- Function: closes the outer end of a hub motor wheel, carries one bearing and turns a magnet ring past a fixed sensor.
- Datum: the wheel's middle plane, outward positive.
- Rim: face at 25, bore 110, six M4 x 12 cap screws on a 120 circle, entering by 8; O-ring 106 x 2.
- Tyre: its lip surrounds the cover from 25 to 30, 139.6 across inside.
- Bearing: 35 outside, at 25 to 35. A 40 N spring pushes it outward, and it carries up to 870 N.
- Fixed shaft: 17 across, ending at 34.5.
- Magnet ring: 56 x 44 x 5.5, glued on, concentric with the shaft, its inner face at 24.5.
- A fixed sensor board ends below 24.
- Nothing may stand out beyond 45. IP65, outdoors.
- Yearly need: 1,000.

No shaft passes through here, so the surest seal is a blind cover. I turn it from 6061 bar, with the bearing seat, the magnet ring's seat and the spigot on one axis.

The hub does two jobs. Inside, a 34.98 seat grips the bearing's outer ring, and a shoulder at 35 takes the spring's push, so no circlip is needed. The seat needs retaining compound too: aluminium outgrows the steel ring, and some 50 degrees of warming use up the 0.02 of press. Outside, it is 43.94 across and centres the magnet ring with 0.06 of play for glue. Six ribs start at 30, and the ring lies on them, which puts its inner face at 24.5, level with the hub's end. A 0.5 chamfer leads it on.

The floor is 3 thick, from 36.5 to 39.5, and clears the shaft's end by 2. The 109.95 spigot carries the O-ring in a groove 1.6 deep. Because the bearing pocket is blind, the bearing comes out only with an internal puller.

The part in CadQuery (millimetres):

```python
"""Closed cover. Its hub centres the encoder ring, which lies on the ribs."""

import cadquery as cq

TYRE_HALF = 30
RIM_HALF = 25
NARROW_BORE = 110
COVER_R, FLAT_R, COVER_Z = 69.5, 54, 39.5
SCREWS = 6
SCREW_R = 60
SCREW_HOLE = 4.5
COUNTERBORE = 8
SCREW_SEAT = 29
EDGE, LEAD_IN = 0.3, 0.5
SPIGOT_Z, SPIGOT_PLAY, SPIGOT_WALL, SPIGOT_LEAD = 18, 0.05, 3.5, 1
GROOVE_Z = 20
GROOVE_W = 2.5
GROOVE_DEPTH = 1.6
HUB_Z = 24.5
RELIEF_D = 28
RIB_Z, RIB_W, RIB_R, FLOOR_Z, FLOOR_CORNER, WALL_STEP = 30, 3, 49, 36.5, 5.5, 0.5
BEARING_D = 35
BEARING_W = 10
BEARING_Z = 25
BEARING_PRESS = 0.02
CODE_BORE = 44
CODE_PLAY = 0.06
HUB_D = CODE_BORE - CODE_PLAY


def ring(outer, inner, z, height):
    return cq.Workplane("XY", origin=(0, 0, z)).circle(outer).circle(inner).extrude(height)


def bays(inner, outer, count, rib, corner):
    """The openings between radial ribs; one rib lies on +x."""
    height = FLOOR_Z - RIB_Z
    ribs = (
        cq.Workplane("XY", origin=(0, 0, RIB_Z))
        .polarArray((inner + outer) / 2, 0, 360, count)
        .rect(outer, rib)
        .extrude(height)
    )
    return ring(outer, inner, RIB_Z, height).cut(ribs).edges("|Z").fillet(corner)


def spigot_outline(bore):
    """A cover from its spigot's end to the foot of its bevel, without the O-ring groove."""
    r = (bore - SPIGOT_PLAY) / 2
    return [(r - LEAD_IN, SPIGOT_Z), (r, SPIGOT_Z + SPIGOT_LEAD), (r, RIM_HALF), (COVER_R - EDGE, RIM_HALF), (COVER_R, RIM_HALF + EDGE), (COVER_R, TYRE_HALF)]


def cover_bore(bore, hub_z):
    """A cover's turned inside, from the spigot's end to the bearing's shoulder."""
    wall, seat, shoulder = bore / 2 - SPIGOT_WALL, (BEARING_D - BEARING_PRESS) / 2, BEARING_Z + BEARING_W
    return [(wall + EDGE, SPIGOT_Z), (wall, SPIGOT_Z + EDGE), (wall, hub_z), (seat + LEAD_IN, hub_z), (seat, hub_z + LEAD_IN), (seat, shoulder), (RELIEF_D / 2, shoulder)]


def cover_body(bore, hub_d, hub_z, middle):
    """The cover without the chamfer on its hub: bevel, spigot, bearing hub, six ribs and six counterbores."""
    section = [*cover_bore(bore, hub_z)[::-1], *spigot_outline(bore), (FLAT_R, COVER_Z), *middle]
    return (
        cq.Workplane("XZ")
        .polyline(section)
        .close()
        .revolve(360, (0, 0), (0, 1))
        .cut(ring(bore / 2, bore / 2 - GROOVE_DEPTH, GROOVE_Z, GROOVE_W))
        .cut(ring(bore / 2 - SPIGOT_WALL - WALL_STEP, hub_d / 2, hub_z, RIB_Z - hub_z))
        .cut(bays(hub_d / 2, RIB_R, SCREWS, RIB_W, FLOOR_CORNER))
        .copyWorkplane(cq.Workplane("XY", origin=(0, 0, COVER_Z)))
        .polarArray(SCREW_R, 0, 360, SCREWS)
        .cboreHole(SCREW_HOLE, COUNTERBORE, COVER_Z - SCREW_SEAT, COVER_Z - RIM_HALF)
    )


body = cover_body(NARROW_BORE, HUB_D, HUB_Z, [(0, COVER_Z), (0, FLOOR_Z), (RELIEF_D / 2, FLOOR_Z)])
result = (
    body.edges("%CIRCLE")
    .filter(lambda e: abs(e.Center().z - HUB_Z) < 0.01 and abs(e.radius() - HUB_D / 2) < 0.01)
    .chamfer(LEAD_IN)
)
```
